- Job: the lower deck of a small camera quadcopter; the whole body is built up on it.
- Datum: centre of the craft, x to the tail, y sideways.
- M2 screws from below: body posts (±25, ±15.6), camera guards (-71.2, ±13.1), tail posts (77.5, ±12.1).
- Flight electronics at the centre, on a 20 mm square (M2) or a 30.5 mm square (M3).
- Two 24 mm boards, centred at x = -53 and 56, on 20 mm squares. M2 screws from above reach 2.5 mm into the plate. Each board sheds about 1.5 W through two pads, 24 × 4 mm, along y = ±10.
- Two camera side plates stand on it with tabs 3 × 1.5 mm, 2 mm deep, at (-73.3, ±10.25).
- Load: in a hard landing, 300 N in the plate's plane at each body post on one side.
- Dry outdoor use; 3,000 a year.

The plate must hold small threads, spread heat and take knocks, so it is 7075-T6 aluminium, drilled, tapped and routed from sheet.

Thickness is 2.5 mm, which gives the board screws their full thread. At a body post, 300 N on 2 × 2.5 mm is 60 MPa of bearing stress.

The plate is 38 mm wide at the body posts, which leaves 2.3 mm of metal outside their holes, and has a 27 mm waist between them. Under the two boards it narrows to 25 mm, and a 30 × 15 mm window leaves a 5 mm rail on each side. Each rail carries a thermal pad and its threads, with 1.5 mm of metal on both sides of the hole. Nose and tail widen again for their screws.

Chevrons and a cross, cut between the hole patterns, save more mass. The tab slots are 1.7 mm wide, 0.2 mm over the side plates.

The model, in FreeCAD:

```python
"""Base plate."""

import math

import FreeCAD as App
import Part
from FreeCAD import Vector

NOSE_HOLE, MID_HOLE, TAIL_HOLE = (-71.2, 13.1), (25, 15.6), (77.5, 12.1)
M2 = 2
M2_CLEAR = 2.2
M3_CLEAR = 3.2
BASE_T = 2.5
CHEEK_T = 1.5
DECK_TAIL = 80.6
DECK_HALF = 19
PRONG_HALF = 16.2
TAIL_HALF = 15.2
TAIL_FLARE = (64, 72)
WAIST_HALF, WAIST_IN, WAIST_OUT = 13.5, 9.5, 13.5
BAY = 19
CHEVRON_TIPS, CHEVRON_W, CHEVRON_HALF, CHEVRON_LEAN = (9.8, 22.3), 7.7, 11, 30
CROSS_W, CROSS_HALF, CROSS_LEAN = 5.4, 7.8, 32
ROUTED_R, DECK_R = 0.8, 2.5
BASE_NOSE, BASE_HALF, BASE_SHOULDER, BASE_FLARE = -77, 12.5, (30, 41), 3.5
BASE_WINDOW_X, BASE_WINDOW = 57, (30, 15)  # under the regulator and the transmitter
STACK_PITCH, WIDE_STACK_PITCH = 20, 30.5  # the two standard flight-stack patterns
FIT = 0.2
GUARD_BACK = -67.5
CHEEK_TAB = (-73.3, 3, 2)  # centre, length, depth
VTX_X = 56
REGULATOR_X = -53


def both_sides(*points):
    return [(x, side * y) for x, y in points for side in (-1, 1)]


def mirrored(half):
    """A closed outline from its half on +y."""
    return [*half, *((x, -y) for x, y in reversed(half) if y)]


MID_HOLES = both_sides(MID_HOLE, (-MID_HOLE[0], MID_HOLE[1]))
DECK_HOLES = MID_HOLES + both_sides(NOSE_HOLE, TAIL_HOLE)
STACK_HOLES = both_sides((-STACK_PITCH / 2, STACK_PITCH / 2), (STACK_PITCH / 2, STACK_PITCH / 2))
WIDE_STACK_HOLES = both_sides((-WIDE_STACK_PITCH / 2, WIDE_STACK_PITCH / 2), (WIDE_STACK_PITCH / 2, WIDE_STACK_PITCH / 2))
MODULE_HOLES = [(x + dx, y) for x in (VTX_X, REGULATOR_X) for dx, y in STACK_HOLES]


def rounded_prism(points, radius):
    """A plate-thick prism with its upright edges rounded."""
    corners = [Vector(x, y, 0) for x, y in points]
    prism = Part.Face(Part.makePolygon(corners + corners[:1])).extrude(Vector(0, 0, BASE_T))
    return prism.makeFillet(radius, [e for e in prism.Edges if e.BoundBox.ZLength > BASE_T / 2])


def holes(points, diameter):
    return [Part.makeCylinder(diameter / 2, BASE_T, Vector(x, y, 0)) for x, y in points]


def slot(x, y, length, width):
    """A slot along x, its length between the end centres."""
    left, right, r = x - length / 2, x + length / 2, width / 2
    wire = Part.Wire([
        Part.LineSegment(Vector(left, y - r, 0), Vector(right, y - r, 0)).toShape(),
        Part.Arc(Vector(right, y - r, 0), Vector(right + r, y, 0), Vector(right, y + r, 0)).toShape(),
        Part.LineSegment(Vector(right, y + r, 0), Vector(left, y + r, 0)).toShape(),
        Part.Arc(Vector(left, y + r, 0), Vector(left - r, y, 0), Vector(left, y - r, 0)).toShape(),
    ])
    return Part.Face(wire).extrude(Vector(0, 0, BASE_T))


def deck_windows():
    """Chevrons and cross, cut out to save mass."""
    sweep_back = CHEVRON_HALF * math.tan(math.radians(CHEVRON_LEAN))
    cross_run = CROSS_HALF * math.tan(math.radians(CROSS_LEAN))
    windows = []
    for tip in CHEVRON_TIPS:
        chevron = rounded_prism(mirrored([(tip + CHEVRON_W, 0), (tip + CHEVRON_W + sweep_back, CHEVRON_HALF), (tip + sweep_back, CHEVRON_HALF), (tip, 0)]), ROUTED_R)
        windows += [chevron, chevron.mirror(Vector(0, 0, 0), Vector(1, 0, 0))]
    arm = [(CROSS_W / 2, 0), (cross_run + CROSS_W / 2, CROSS_HALF), (cross_run - CROSS_W / 2, CROSS_HALF)]
    notch = (0, CROSS_W / 2 / math.tan(math.radians(CROSS_LEAN)))
    windows.append(rounded_prism(mirrored([*arm, notch, *((-x, y) for x, y in reversed(arm))]), ROUTED_R))
    return windows


WAIST = [(WAIST_OUT, DECK_HALF), (WAIST_IN, WAIST_HALF), (-WAIST_IN, WAIST_HALF), (-WAIST_OUT, DECK_HALF)]

(wide, narrow), tail = BASE_SHOULDER, TAIL_FLARE[1]
plate = rounded_prism(mirrored([(DECK_TAIL, TAIL_HALF), (tail + BASE_FLARE / 2, TAIL_HALF), (tail - BASE_FLARE / 2, BASE_HALF), (narrow, BASE_HALF), (wide, DECK_HALF), *WAIST, (-wide, DECK_HALF),
                                (-narrow, BASE_HALF), (GUARD_BACK + BASE_FLARE, BASE_HALF), (GUARD_BACK, PRONG_HALF), (BASE_NOSE, PRONG_HALF)]), DECK_R)

cuts = deck_windows()
window_l, window_w = BASE_WINDOW
for x in (-BASE_WINDOW_X, BASE_WINDOW_X):
    cuts.append(rounded_prism(mirrored([(x + window_l / 2, window_w / 2), (x - window_l / 2, window_w / 2)]), DECK_R))
cuts += holes(MODULE_HOLES, M2)  # tapped
cuts += holes(DECK_HOLES + STACK_HOLES, M2_CLEAR)
cuts += holes(WIDE_STACK_HOLES, M3_CLEAR)
for x, y in both_sides((CHEEK_TAB[0], (BAY + CHEEK_T) / 2)):  # slots for the cheeks' tabs
    cuts.append(slot(x, y, CHEEK_TAB[1], CHEEK_T + FIT))

result = plate.cut(cuts)
Part.show(result)
```
